The inboard side of a robot's hub motor needs closing. The same part carries a bearing and turns the brake's disc.

All positions are inboard of the tyre's middle plane:
- Hub: face at 22.5, 146 across, bore 128 H7, six M4 threads on a 137 mm circle.
- Bearing, 42 across, pressed in from 14 to 26; it must line up with another in the hub.
- Shaft seal, 35 across and 7 wide, from 30 to 37.
- Encoder ring, bore 52, 5.5 long, bonded on with its face at 14.
- Brake disc with a 44.1 mm square hole, at 32 to 36. It must slide along the axis and passes 8 N m.
- The brake's housing stands still, is 104 across with a 54 mm bore, and begins at 29.
- The motor's magnets make the joint hard to part, yet it has to open for service.
- Number needed: 400 a year.

A spigot, 127.96 across and 3 long, centres the cap in the hub's 128 bore and so lines up the two bearings. Spigot, bearing seat and seal seat are cut in one chucking. The part is turned from 6061 bar.

The flange is 4.5 thick and ends at 27, which leaves 2 mm to the brake's housing. The screw heads sit outside the housing's 104 mm. In the middle a 52 mm boss runs both ways. Inward it carries the encoder ring. Outward it enters the brake's 54 mm bore with 1 mm all round.

The brake's square is milled on that outer boss, 44 across flats and 9 long, its corners left round by the boss. It ends at 28, 2 mm short of the bearing seat, so the bearing keeps its full 5 mm wall. Over the seal 4.5 mm remain.

Two M4 threaded holes between the screw holes face the hub's solid rim. Screws driven into them push the cap off against the magnets.

CAD program (CadQuery, mm):

```python
"""Hub cap. Its origin lies in the tyre's middle plane and z points outboard, so positions inboard of that plane are negative."""

import cadquery as cq

TYRE_WIDTH = 45
HUB_D = 146
HUB_HALF = TYRE_WIDTH / 2
BEARING_D = 42
BEARING_W = 12
SEAL_D = 35
BEARING_SEAT = BEARING_D - 0.02
INNER_SHOULDER = -14
HUB_BORE = 128
BOSS_D = 52
CAP_T = 4.5
CAP_END = -37
CAP_PILOT = 3
CAP_SCREW_R = 68.5
CAP_SCREWS = 6
PILOT_D = HUB_BORE - 0.04  # g6 in the hub's H7 bore; it lines up the two bearings
SQUARE, SQUARE_LENGTH = 44, 9  # on the cap's boss; it drives the brake's disc
CLEAR = {3: 3.4, 4: 4.5, 5: 5.5, 6: 6.6, 8: 9}

JACKING_HOLES = [(0, -CAP_SCREW_R), (0, CAP_SCREW_R)]  # two M4 screws in them push the cap off
CAP_BORE = [(BEARING_SEAT / 2 + 0.5, INNER_SHOULDER), (BEARING_SEAT / 2, INNER_SHOULDER - 0.5), (BEARING_SEAT / 2, INNER_SHOULDER - BEARING_W), (SEAL_D / 2, INNER_SHOULDER - BEARING_W), (SEAL_D / 2, CAP_END + 0.5), (SEAL_D / 2 + 0.5, CAP_END)]
CAP_INNER = [(BOSS_D / 2 - 0.5, INNER_SHOULDER), (BOSS_D / 2, INNER_SHOULDER - 0.5), (BOSS_D / 2, CAP_PILOT - HUB_HALF), (PILOT_D / 2 - 0.5, CAP_PILOT - HUB_HALF),
             (PILOT_D / 2, CAP_PILOT - HUB_HALF - 0.5), (PILOT_D / 2, -HUB_HALF), (HUB_D / 2, -HUB_HALF)]
CAP_OUTER = [(BOSS_D / 2 - 1, CAP_END), (BOSS_D / 2, CAP_END + 1), (BOSS_D / 2, -HUB_HALF - CAP_T), (HUB_D / 2 - 0.5, -HUB_HALF - CAP_T), (HUB_D / 2, 0.5 - HUB_HALF - CAP_T)]

around_square = (
    cq.Workplane("XY", origin=(0, 0, CAP_END))
    .circle(BOSS_D)
    .rect(SQUARE, SQUARE)
    .extrude(SQUARE_LENGTH)
)
flange = cq.Workplane("XY", origin=(0, 0, -HUB_HALF))

cap = (
    cq.Workplane("XZ")
    .polyline([*CAP_BORE, *CAP_OUTER, *CAP_INNER[::-1]])
    .close()
    .revolve(360, (0, 0, 0), (0, 1, 0))
    .cut(around_square)
)
cap = cap.copyWorkplane(flange).polarArray(CAP_SCREW_R, 0, 360, CAP_SCREWS).hole(CLEAR[4])
cap = cap.copyWorkplane(flange).pushPoints(JACKING_HOLES).hole(4)

result = cap
```
